The test point at the back of a cable connector has to be earthed and covered in service, and uncovered with a hook stick, whose hook is up to 10 mm thick. Contact resistance may be up to 5,000 ohms. Rain and floods must stay out.

The datum is the flat back of an epoxy plug, 53 mm across and cylindrical for 4.5 mm forward of it. A brass hexagon stands on it: first a waist, 23 across and 2.5 long, then the hexagon, 27.5 over its corners, up to 11 mm. Round the plug is the connector's rubber mouth, whose conductive rim lies between 1 and 3.5 mm forward of the datum. The mouth's bore is 59 free and about 61.6 with the plug in, and its floor is 4.5 mm forward of the datum.

Fitters will push it on by hand and pull it off many times. We need one per connector, 60,000 a year.

One piece can cover, seal and conduct if it is carbon-filled EPDM. It is compression moulded, with a cross pin for the eye.

A pocket of 26.5 mm stretches over the hexagon and makes contact. Below it a bead of 22 mm snaps in behind the corners. It has to open to 27.5 mm, a quarter more, which rubber allows, both on the brass and off the mould's core.

The skirt fills the gap between plug and mouth. Free, it is 51 mm inside and 62 outside; on the 53 mm plug it grows to about 63.6, some 2 mm more than the mouth. That wedge seals, and presses the skirt on the conductive rim. A taper at its front edge helps it in.

The eye has a 12 mm hole and stands 19 mm to the side of the axis, so a pull lifts one edge first and peels the cap off.

The model, in build123d:

```python
"""Cap. Its bead snaps under the hexagon; its skirt presses on the outer screen, and so earths the test point. A hook stick peels it off by the eye."""

from build123d import *

STRETCH, PLUG_STRETCH = 2, 3  # each socket is this much smaller across than what it seals on
PALM_T = 10
REAR = 53
RECESS_D, RECESS_DEPTH = 59, 3.5  # rear mouth
WASHER_T = 3.5
PLUG_AT = PALM_T / 2 + WASHER_T
PLUG_FOOT = 53
PLUG_LENGTH = 45.5
PLUG_CONE = REAR - RECESS_DEPTH - PLUG_AT
DISC_T = 10
WAIST_D = 23
WAIST_LENGTH = 2.5
HEX_D = 27.5
HEX_HEIGHT = 8.5
HEX_TOP = DISC_T + WAIST_LENGTH + HEX_HEIGHT
CAP_WALL, CAP_PINCH, CAP_SKIRT = 2.5, 1, PLUG_LENGTH - PLUG_CONE
CAP_D = RECESS_D + PLUG_STRETCH  # swollen by the plug, it is 2 tight in the widened rear mouth
EYE_D, EYE_HOLE, EYE_T, EYE_OFF, EYE_UP = 21, 12, 4, 19, 19


def profile(*corners, axis=Axis.Z):
    """A half section through corners (radius, along) or (radius, along, rounding)."""
    points = [c[:2] if axis == Axis.Z else c[1::-1] for c in corners]
    with BuildSketch() as outline:
        Polygon(*points, align=None)
        for point, corner in zip(points, corners):
            if corner[2:]:
                fillet(outline.vertices().sort_by_distance((*point, 0))[0], corner[2])
    return outline.sketch


def turned(*corners, axis=Axis.Z):
    """The solid of revolution of that half section."""
    with BuildPart() as body:
        with BuildSketch(Plane.XZ):
            add(profile(*corners, axis=axis))
        revolve(axis=axis)
    return body.part


top, rim = HEX_TOP - DISC_T, CAP_D / 2
pocket, bead, skirt = (HEX_D - CAP_PINCH) / 2, (WAIST_D - CAP_PINCH) / 2, (PLUG_FOOT - STRETCH) / 2
with BuildPart() as cap:
    with BuildSketch(Plane.YZ):
        with Locations((EYE_OFF, EYE_UP)):
            Circle(EYE_D / 2)
            Rectangle(EYE_D, EYE_UP, align=(Align.CENTER, Align.MAX))
    extrude(amount=EYE_T / 2, both=True)
    fillet(cap.edges().filter_by_position(Axis.Z, 1, EYE_UP + EYE_D).filter_by(Axis.X, reverse=True), 1)
    with Locations(Plane.YZ * Pos(EYE_OFF, EYE_UP)):
        Hole(EYE_HOLE / 2)
    add(turned((0, -CAP_SKIRT), (rim - 1.5, -CAP_SKIRT), (rim, 2 - CAP_SKIRT, 2), (rim, CAP_WALL, 3.5),
               (pocket + CAP_WALL, CAP_WALL, 1.5), (pocket + CAP_WALL, top + CAP_WALL, 3), (0, top + CAP_WALL)))
    add(turned((0, top), (pocket, top, 0.5), (pocket, WAIST_LENGTH), (bead, WAIST_LENGTH, 0.5), (bead, 1.5), (bead + 1.5, 0),
               (skirt, 0, 1), (skirt, 1 - CAP_SKIRT, 1), (skirt + 1, -CAP_SKIRT), (0, -CAP_SKIRT)), mode=Mode.SUBTRACT)

result = cap.part
```
